This upright piece ties together the slewing head of a lift arm. The datum is the lower link's pivot axis, horizontal; x points back to the slew axis, z up.

- Slew housing: vertical steel tube, 114 mm diameter, axis at x = 132, from z = -167 to 35.
- Foot plate: top face at z = -145, from x = -80 to 70.
- Lower pivot: an 85 mm tube, 86 mm long, passes through at the datum.
- Upper pivot: a 25 mm pin at z = 80, pressed in. Its head, 34 mm by 3 mm, must lie flush on the near side. The upper link runs on the far side, 28 mm from the middle plane.

The upper link pulls or pushes with up to 8 kN. The lower link's fork has a crosspiece 85 mm in front of the pivot, 80 mm high, which swings from 11.5 degrees below level to 32 above. Housing, foot plate and pivot tube are weldable steel. 20 a year.

One thick plate can reach all four neighbours, so I laser-cut the web from 25 mm S355. It is welded to housing, foot and pivot tube, and the upper pin's seat is bored only after that, when the weld has finished pulling.

The rear edge stands at x = 75, against the housing. The front edge is at x = -54, and above the pivot the plate narrows to a 64 mm neck with a rounded crown, which keeps it clear of the fork's crosspiece at full lift. At the neck's foot, 30 mm under the pin, 8 kN gives 240 Nm, or 14 MPa in bending. As the upper link runs 28 mm off the middle plane, it also twists the neck with 224 Nm, or 22 MPa in shear. Together, and with the sideways bending from a raised link, that stays under 50 MPa, against a yield point of 345.

The pivot tube drops into an 85.3 mm hole. The upper pin is pressed into a 24.96 mm seat, 22 mm long, behind a recess 34.4 mm wide and 3 mm deep for its head. The crown leaves 19.5 mm of steel round the seat.

The part in CadQuery (millimetres):

```python
"""Head web. Drawn lying flat about the lower pivot: y here is the brief's z, and z runs from the far face (0) to the near face (25)."""

import cadquery as cq

shoulder_z = 1340
pivot_offset = 132  # from a vertical axis to its link pivots
link_spacing = 80  # upper over lower pivot
lead_in = 0.5
pin_play = 0.01
housing_d = 114  # slew housing
bearing_22205 = (25, 52, 23)
web_t, web_top, web_margin = 25, 112, 54
cross_tube_d = 85
foot_z = 1185
foot_t = 10
tie_head = (34, 3)

pin_d = bearing_22205[0] - pin_play
tie_pin_seat = pin_d - 0.03  # S7

rear, low, crown = pivot_offset - housing_d / 2, foot_z + foot_t - shoulder_z, web_top - link_spacing

web = (
    cq.Workplane("XY")
    .moveTo(rear, low)
    .lineTo(rear, 30)
    .lineTo(crown, 50)
    .lineTo(crown, link_spacing)
    .threePointArc((0, web_top), (-crown, link_spacing))
    .lineTo(-crown, 70)
    .lineTo(-web_margin, 30)
    .lineTo(-web_margin, low)
    .close()
    .extrude(web_t)
)
web = web.edges("|Z").edges(cq.selectors.NearestToPointSelector((crown, 50, web_t / 2))).fillet(10)
web = (
    web.edges("|Z")
    .edges(cq.selectors.BoxSelector((-web_margin - 1, 29, 0), (-crown + 1, 71, web_t)))
    .fillet(20)
)

web = web.faces(">Z").workplane(origin=(0, 0, 0)).hole(cross_tube_d + 0.3)
web = (
    web.faces(">Z")
    .workplane(origin=(0, 0, 0))
    .pushPoints([(0, link_spacing)])
    .cboreHole(tie_pin_seat, tie_head[0] + 0.4, tie_head[1])  # the tie pin's head lies flush, and its seam is filled and painted
)

# lead-in at the mouth of the tie pin's seat
seat_z = web_t - tie_head[1]
web = (
    web.edges(cq.selectors.BoxSelector((-1, link_spacing - 1, seat_z - 1), (1, link_spacing + 1, seat_z + 1)))
    .edges(cq.selectors.RadiusNthSelector(0))
    .chamfer(lead_in)
)

result = web
```
